A rubber flap hangs behind a mower's flails to stop stones. It needs something behind it that holds its upper edge evenly against the steel hood.

- Flap: 780 mm long, 5 mm thick.
- Hood: 3 mm sheet, with five holes for M8 × 20 flange bolts in a straight row, 180 mm apart and centred on the flap. The bolt flanges are 18 mm across.
- Room: when the head is down, a stop on the chassis touches the hood from 31 mm above the row upward. Keep at least 5 mm below that.
- Stones and wet grass strike the flap all day, and pull at its bolts.
- The flap is replaced with hand tools.
- 150 a year.

Bolts alone would hold the rubber at five points, and it would tear from there. A flat steel strip along the whole 780 mm turns five bolts into one continuous clamp. It is plain S235, laser-cut in one pass, holes included.

At 30 mm wide it leaves 6 mm beyond each bolt flange, and 10.5 mm of metal beside each 9 mm hole. Its top edge lies 15 mm above the row, 16 mm short of the chassis stop. The end bolts sit 30 mm from the ends, so the corners of the flap are held too.

With 3 mm of strip, 5 of rubber and 3 of hood, the bolts clamp 11 mm. That leaves 9 mm of a 20 mm bolt for an 8 mm nut. The corners are rounded to 3 mm to spare the rubber and the fitter's hands.

CAD program (CadQuery, mm):

```python
"""Flap strip."""

import cadquery as cq

CLEAR = {4: 4.5, 5: 5.5, 6: 6.6, 8: 9, 10: 11, 12: 13.5}  # clearance holes, ISO 273
FLAP_W = 780
FLAP_R = 3
FLAP_BOLTS = 5
FLAP_PITCH = 180
STRIP_H = 30
STRIP_T = 3
FLAP_YS = [(k - (FLAP_BOLTS - 1) / 2) * FLAP_PITCH for k in range(FLAP_BOLTS)]

strip = (
    cq.Workplane("XY")
    .rect(FLAP_W, STRIP_H)
    .extrude(STRIP_T)
    .edges("|Z")
    .fillet(FLAP_R)
    .faces(">Z")
    .workplane(origin=(0, 0, STRIP_T))
    .pushPoints([(y, 0) for y in FLAP_YS])
    .hole(CLEAR[8])
)

result = strip
```
